An instrument's head slides up and down a column by 165 mm. Hide the gap that opens under the head at the column's front and round its two front corners, so that no one sees or reaches the works; fixed uprights close the sides behind. 300 a year.

Datums are the head plate's underside and the front face of the fixed column cover. The cover is 328 wide. Its top edge is 168 below the head plate when the head is up. When the head is down, the deck is 188 below the plate. The plate has three M4 threads in its underside, 16 in front of the cover, at the middle and 155 to each side. Screw heads stand 2.2 proud of the cover's sides, 30 behind its front. A tool is stored on one side from 65 behind the front. A rubber trim along the foot of the cover's front stands 1.2 proud of it, up to 7 above the deck. Nothing may rub. Splashes of water and dilute acid occur.

The part must overlap the cover with the head up and miss the deck with it down, so its height lies between 168 and 188. At 184 it overlaps by 16 and stops 4 above the deck.

It is a U of 1.5 mm aluminium sheet, laser-cut, bent and painted, which needs no tooling of its own. Inside it is 335 wide, 3.5 clear of the cover on each side, so the 2.2 mm screw heads pass. At the front the gap is 3, and 1.8 at the trim, which the part's lowest 3 mm pass when the head is down. The legs reach 55 behind the cover's front, past the screws and 10 short of the stored tool.

A lip, 18 deep, is bent forward at the top and takes the three M4 screws from below. It stops 6 short of each side, and the legs start 5 below the plate, so the lip's bend doesn't run into the two side bends. The cut edges are broken by 0.2, since hands pass here.

The part in CadQuery (millimetres):

```python
"""Shroud. Hangs from the head and slides over the column cover.
z = 0 is the head plate's underside; y runs to the rear, and the cover's front face is at y = 270."""

import cadquery as cq

CLEAR = {3: 3.4, 4: 4.5, 5: 5.5, 6: 6.6, 10: 11}
SHEET, BEND_R = 1.5, 1.5
SHEET_BREAK = 0.2
SHROUD_HALF, SHROUD_FRONT, SHROUD_BACK, SHROUD_H, SHROUD_LIP = 169, 265.5, 325, 184, 18
SHROUD_SCREWS = [(x, 254) for x in (-155, 0, 155)]


def channel(half, front, back, height):
    """A sheet bent to a U that opens to the rear."""
    outer, inner = BEND_R + SHEET, half - SHEET
    flat = half - outer
    return (
        cq.Workplane("XY")
        .moveTo(-half, back)
        .lineTo(-half, front + outer)
        .tangentArcPoint((-flat, front), relative=False)
        .lineTo(flat, front)
        .tangentArcPoint((half, front + outer), relative=False)
        .lineTo(half, back)
        .lineTo(inner, back)
        .lineTo(inner, front + outer)
        .tangentArcPoint((flat, front + SHEET), relative=False)
        .lineTo(-flat, front + SHEET)
        .tangentArcPoint((-inner, front + outer), relative=False)
        .lineTo(-inner, back)
        .close()
        .extrude(height)
    )


def cut_edges(sheet):
    """Where a sheet's two faces meet its outline, slots and windows; round holes stay square, for clinch fasteners and screw heads."""
    across = lambda edge: edge.geomType() == "LINE" and abs(edge.Length() - SHEET) < 0.001
    return (
        sheet.faces()
        .filter(lambda face: any(map(across, face.Edges())))
        .edges()
        .filter(lambda edge: not across(edge) and not edge.IsClosed())
    )


SHROUD_LIP_HALF, SHROUD_LEG_TOP = SHROUD_HALF - 6, -5

y, outer = SHROUD_FRONT, BEND_R + SHEET

lip = (
    cq.Workplane("YZ")
    .moveTo(y, SHROUD_LEG_TOP)
    .lineTo(y + SHEET, SHROUD_LEG_TOP)
    .lineTo(y + SHEET, -outer)
    .tangentArcPoint((y - BEND_R, 0), relative=False)
    .lineTo(y - SHROUD_LIP, 0)
    .lineTo(y - SHROUD_LIP, -SHEET)
    .lineTo(y - BEND_R, -SHEET)
    .tangentArcPoint((y, -outer), relative=False)
    .close()
    .extrude(SHROUD_LIP_HALF, both=True)
)

screw_holes = cq.Workplane("XY").pushPoints(SHROUD_SCREWS).circle(CLEAR[4] / 2).extrude(-SHEET)

shroud = (
    channel(SHROUD_HALF, y, SHROUD_BACK, SHROUD_H + SHROUD_LEG_TOP)
    .translate((0, 0, -SHROUD_H))
    .union(lip)
    .cut(screw_holes)
)

result = cut_edges(shroud).chamfer(SHEET_BREAK)
```
